On the side of a prosthetic thumb's bracket, this part keeps the pivot axle from sliding out, and keeps the axle's end screw from being worked loose. Taking the axle's centre as origin, the axle is 4 mm thick and ends flush with the floor of a pocket 1.9 mm deep, cut to suit the part, with an M2 screw and a 5 mm washer in its end; a 2 mm steel pin, fixed in the bracket 5.2 mm from that centre, stands out through the pocket. It must resist a 30 N push along the axle, outdoors and near sweat, and one goes into each of 150 hands a year.

A flat plate with two holes does both jobs, so I cut it by laser from 1 mm stainless 304, which needs no coating against sweat. The M2 screw passes through a 2.4 mm hole and clamps the plate on the axle's end. The plate is far wider than the 4 mm axle, so it bears on the pocket's floor and the axle can't be drawn through.

The second hole, 2.2 mm wide and 5.2 mm away, drops over the pin. The plate then can't turn under the screw's head. The 0.1 mm of play round the pin takes up errors in its position.

The outline is a slot shape 8 mm wide and 13 mm long, which leaves metal all round both holes. At 1 mm thick, it lies 0.9 mm below the bracket's face.

CAD program (build123d, mm):

```python
"""Anchor plate."""

import math
from functools import cache
from build123d import *

M2_CLEAR = 2.4
ANCHOR_W = 8
ANCHOR_L = 5.6
ANCHOR_PIN = 5.2
ANCHOR_ANGLE = 222
ANCHOR_T = 1
ANCHOR_DOWEL = (2, 6)


def way(angle, length=1.0, start=(0, 0)):
    """A point in the plate's plane, XY, at an angle from +Y toward +X."""
    return start[0] + length * math.sin(math.radians(angle)), start[1] + length * math.cos(math.radians(angle))


@cache
def anchor_outline(gap=0.0):
    with BuildSketch() as plate:
        SlotCenterPoint(way(ANCHOR_ANGLE, ANCHOR_L / 4), way(ANCHOR_ANGLE, ANCHOR_L * 0.7), ANCHOR_W + 2 * gap)
    return plate.sketch


with BuildPart() as plate:
    extrude(anchor_outline(), ANCHOR_T)
    Hole(M2_CLEAR / 2)
    with Locations(way(ANCHOR_ANGLE, ANCHOR_PIN)):
        Hole(ANCHOR_DOWEL[0] / 2 + 0.1)

result = plate.part
```
